- Purpose: pass the weight of a 6 m robot track from the side of its beam to a levelling foot.
- Datum: the beam's side face, at its underside, in the middle of the foot station. The plate is welded on there.
- Two M20 studs rise from the floor plate, 127 mm out and 62 mm either side of the middle.
- An M20 levelling screw stands between them, also 127 mm out. It is turned from above and bears on the floor plate.
- Two upright gussets, 6 mm thick, 120 mm either side of the middle, reach 162 mm out along the plate's top and are welded to it.
- Floor anchors' washers begin 185 mm out.
- Load: about 8 kN down through the levelling screw.
- 1,440 a year.

All the weight arrives at one screw midway between two gussets, so the plate works as a short beam 234 mm long. 8,000 × 234 / 4 = 468 N m. Across the threaded hole about 150 mm of width is left, and at 20 mm thick that gives some 47 MPa, which leaves room in S355 for the pull of the studs. The same 20 mm gives the levelling screw a full thread, with no welded nut.

The blank is laser-cut, 264 × 170 mm. That leaves 8 to 9 mm beyond the gussets for their weld beads, and stops 15 mm short of the anchors' washers. The stud holes are 22 mm, so the beam can shift 1 mm while it is lined up. The two outer corners are rounded to 6 mm.

The model, in build123d:

```python
"""Foot plate."""

import math
from typing import NamedTuple
from build123d import *

UP = (0, 0, 1)
HANGING = (Align.CENTER, Align.CENTER, Align.MAX)
PITCH = {4: 0.7, 5: 0.8, 6: 1, 8: 1.25, 10: 1.5, 12: 1.75, 14: 1.5, 16: 2, 20: 2.5, 25: 1.5, 36: 1.5}
TAP_DRILL = {4: 3.3, 5: 4.2, 6: 5, 8: 6.8, 10: 8.5, 12: 10.2, 14: 12.5, 16: 14, 20: 17.5, 25: 23.5, 36: 34.5}
CLEARANCE = {4: 4.5, 5: 5.5, 6: 6.6, 8: 9, 10: 11, 12: 13.5, 16: 17.5, 20: 22}
DRILL_POINT = 0.5 / math.tan(math.radians(59))  # length of a drill's point, in diameters
RUN_OUT = 2  # pitches drilled below a blind thread
LEAD_IN = 0.5  # chamfer on seats and spigots


class Holes(NamedTuple):
    """Like holes: "plain", "tapped" or "reamed", with their mouths at points on a face that looks toward out; sink is a counterbore (d, depth)."""
    kind: str
    d: float
    out: tuple
    points: list
    depth: float
    blind: bool = False
    sink: tuple = (0, 0)

    @property
    def drill_d(self):
        return {"plain": self.d, "reamed": self.d - 0.2, "tapped": TAP_DRILL.get(self.d)}[self.kind]

    @property
    def run_out(self):
        return RUN_OUT * PITCH[self.d] if self.kind == "tapped" else LEAD_IN


def grid(xs, ys, zs):
    return [(x, y, z) for x in xs for y in ys for z in zs]


def pair(half, middle=0):
    return (middle - half, middle + half)


def facing(at, out, x_dir=None):
    return Location(Plane(at, x_dir=x_dir, z_dir=out))


BEAM_Y = 320
FOOT_L, FOOT_W, FOOT_T = 264, 170, 20
STUD_X = 62
STUD_Y = 447
FOOT_HOLES = Holes("plain", CLEARANCE[20], UP, grid(pair(STUD_X), [STUD_Y - BEAM_Y], [FOOT_T]), FOOT_T)
LEVEL_HOLE = Holes("tapped", 20, UP, [(0, STUD_Y - BEAM_Y, FOOT_T)], FOOT_T)


def drill(*groups):
    """Cuts groups of holes in the part that is being built."""
    for holes in groups:
        with Locations(*[facing(point, holes.out) for point in holes.points]):
            if holes.sink[0]:
                Cylinder(holes.sink[0] / 2, holes.sink[1], align=HANGING, mode=Mode.SUBTRACT)
            Cylinder(holes.d / 2, holes.depth, align=HANGING, mode=Mode.SUBTRACT)
            if holes.blind:
                d, floor = holes.drill_d, holes.depth + holes.run_out
                add(turned([(0, 0), (d / 2, 0), (d / 2, -floor), (0, -floor - DRILL_POINT * d)]), mode=Mode.SUBTRACT)


def outline(points, plane=Plane.XY):
    """A sketch through corners (u, v) or (u, v, radius)."""
    turn = sum(a[0] * b[1] - b[0] * a[1] for a, b in zip(points, [*points[1:], points[0]]))
    with BuildSketch(plane) as sketch:
        Polygon(*[p[:2] for p in points[::1 if turn > 0 else -1]], align=None)
        for u, v, radius in (p for p in points if len(p) == 3):
            fillet(sketch.vertices().sort_by_distance((u, v, 0))[0], radius)
    return sketch.sketch


def turned(points):
    """A solid of revolution about z through corners (r, z) or (r, z, radius)."""
    with BuildPart() as part:
        revolve(outline(points, Plane.XZ).faces(), Axis.Z)
    return part.part


def symmetric(half):
    return [*half, *[(-p[0], *p[1:]) for p in reversed(half)]]


with BuildPart() as part:
    extrude(outline(symmetric([(FOOT_L / 2, 0), (FOOT_L / 2, FOOT_W, 6)])), FOOT_T)
    drill(FOOT_HOLES, LEVEL_HOLE)

result = part.part
```
